- One of two like side plates that join a tow arm's beam to the links of its gripper.
- Datum: y from the arm's swivel axis, z from the floor.
- Beam side, ending at y = 366: M5 threads at y = 330 and 356, each at z = 294 and 316, and at (347, 333) and (347, 346); 6 mm dowels at (343, 305) and (334, 344).
- 12 mm pins: links at (424, 373) and (424, 264), a tie at (347, 370).
- Inner wall: M4 at y = 381 and 401, z = 218.5 and 239.5. Cap: M3 at y = 372, 385, 398, z = 375.
- The robot's deck, 228 high, reaches 362 mm from the swivel as the arm swings.
- The pair carries 700 N along the arm, either way, at z = 175, and 200 N down at y = 700.
- 600 a year.

All the joints lie in one plane, so each side is a flat plate: 6 mm 6061, laser-cut and drilled, with the pin and dowel holes finished by reaming and milling.

Over the beam the plate stays above z = 282. Its lower lobe, down to z = 209, begins at y = 370, outside the deck's 362 mm sweep. A 4 mm slit separates the two and runs up to z = 337, so the load passes through the 51 mm above it. With push and weight adding up, the moment there is 700 × 0.19 + 200 × 0.332 = 199 N m, or 100 N m a plate. The section's modulus is 6 × 51²/6 = 2,600 mm³, which gives 38 MPa, far below the alloy's yield.

One dowel sits in a round hole. The other has a slot, 1 mm longer than wide, that points at the first, so small errors in their distance don't matter. Five more 4.5 mm holes are cut in the plate.

CAD program (FreeCAD, mm):

```python
"""Head plate."""

import FreeCAD as App
import Part
from FreeCAD import Vector
from math import atan2, degrees, sin, tan

SIDES = (1, -1)
CLEAR = {3: 3.4, 4: 4.5, 5: 5.5, 6: 6.6, 8: 9.0}
LEAD_IN = 0.5
FREE_FIT = 0.03


def grid(centre, dx, dy):
    return [(centre[0] + i * dx / 2, centre[1] + j * dy / 2) for i in SIDES for j in SIDES]


DOWEL_D = 6
SLOT_TRAVEL = 1  # of a dowel along its slot
PLATE_T = 6
LINK_PIN_D = 12
HEAD_OUTLINE = [(318, 282, 2), (318, 329, 20), (328, 388, 20), (440, 388, 16), (440, 266, 20), (406, 209, 4), (370, 209, 3), (370, 337, 1.9), (366, 337, 1.9), (366, 282, 1)]
HEAD_SCREWS, HEAD_DOWELS = [*grid((343, 305), 26, 22), (347, 333), (347, 346)], [(343, 305), (334, 344)]
WALL_SCREWS, CAP_SCREWS = grid((391, 229), 20, 21), [(372, 375), (385, 375), (398, 375)]
HEAD_HOLES = [(360, 356), (425, 352), (425, 318), (425, 284), (391, 264)]
TIE_PIN = (347, 370)
HEAD_PIVOT = (424, 373)
PIVOT_RISE = 109
LOWER_HEAD_PIVOT = (HEAD_PIVOT[0], HEAD_PIVOT[1] - PIVOT_RISE)

X_AXIS = Vector(1, 0, 0)


def slope(a, b):
    return degrees(atan2(b[1] - a[1], b[0] - a[0]))


def bore(x, points, d, depth):
    """Cylinders that go in at x, at points (y, z), toward -x."""
    return [Part.makeCylinder(d / 2, depth, Vector(x - depth, y, z), X_AXIS) for y, z in points]


def lead_in(x, points, d):
    return [Part.makeCone(d / 2, d / 2 + LEAD_IN, LEAD_IN, Vector(x - LEAD_IN, y, z), X_AXIS) for y, z in points]


def ream(x, points, d, depth):
    """Holes for pins and bushes, chamfered where these go in."""
    return bore(x, points, d, depth) + lead_in(x, points, d)


def dowel_slot(dowels, d):
    """The second of two dowels sits in a short slot that points at the first, so both go in though their distance scatters."""
    width = d + FREE_FIT
    r, half = width / 2, SLOT_TRAVEL / 2
    centre = Vector(0, *dowels[1])
    a, b, c, e = (centre + Vector(0, y, z) for y, z in [(-half, -r), (half, -r), (half, r), (-half, r)])
    wire = Part.Wire([
        Part.LineSegment(a, b).toShape(),
        Part.Arc(b, centre + Vector(0, half + r, 0), c).toShape(),
        Part.LineSegment(c, e).toShape(),
        Part.Arc(e, centre - Vector(0, half + r, 0), a).toShape(),
    ])
    return Part.Face(wire).rotated(centre, X_AXIS, slope(*dowels))


def rounded(corners):
    """A flat face at x = 0 through corners (y, z, radius)."""
    ends = []
    for k, (y, z, r) in enumerate(corners):
        p = Vector(0, y, z)
        a, b = ((Vector(0, *corners[i % len(corners)][:2]) - p).normalize() for i in (k - 1, k + 1))
        half = a.getAngle(b) / 2
        ends.append((p + a * (r / tan(half)), p + (a + b).normalize() * (r / sin(half) - r), p + b * (r / tan(half))))
    edges = []
    for (start, mid, stop), following in zip(ends, ends[1:] + ends[:1]):
        edges.append(Part.Arc(start, mid, stop).toShape())
        edges.append(Part.LineSegment(stop, following[0]).toShape())
    return Part.Face(Part.Wire(edges))


t = PLATE_T
plate = rounded(HEAD_OUTLINE).extrude(Vector(t, 0, 0))
plate = plate.cut(dowel_slot(HEAD_DOWELS, DOWEL_D).extrude(Vector(t, 0, 0)))
holes = ream(t, [TIE_PIN, HEAD_PIVOT, LOWER_HEAD_PIVOT], LINK_PIN_D, t)
holes += bore(t, HEAD_DOWELS[:1], DOWEL_D + FREE_FIT, t)
holes += bore(t, HEAD_SCREWS, CLEAR[5], t)
holes += bore(t, WALL_SCREWS + HEAD_HOLES, CLEAR[4], t)
holes += bore(t, CAP_SCREWS, CLEAR[3], t)
for hole in holes:
    plate = plate.cut(hole)

result = plate
Part.show(result)
```
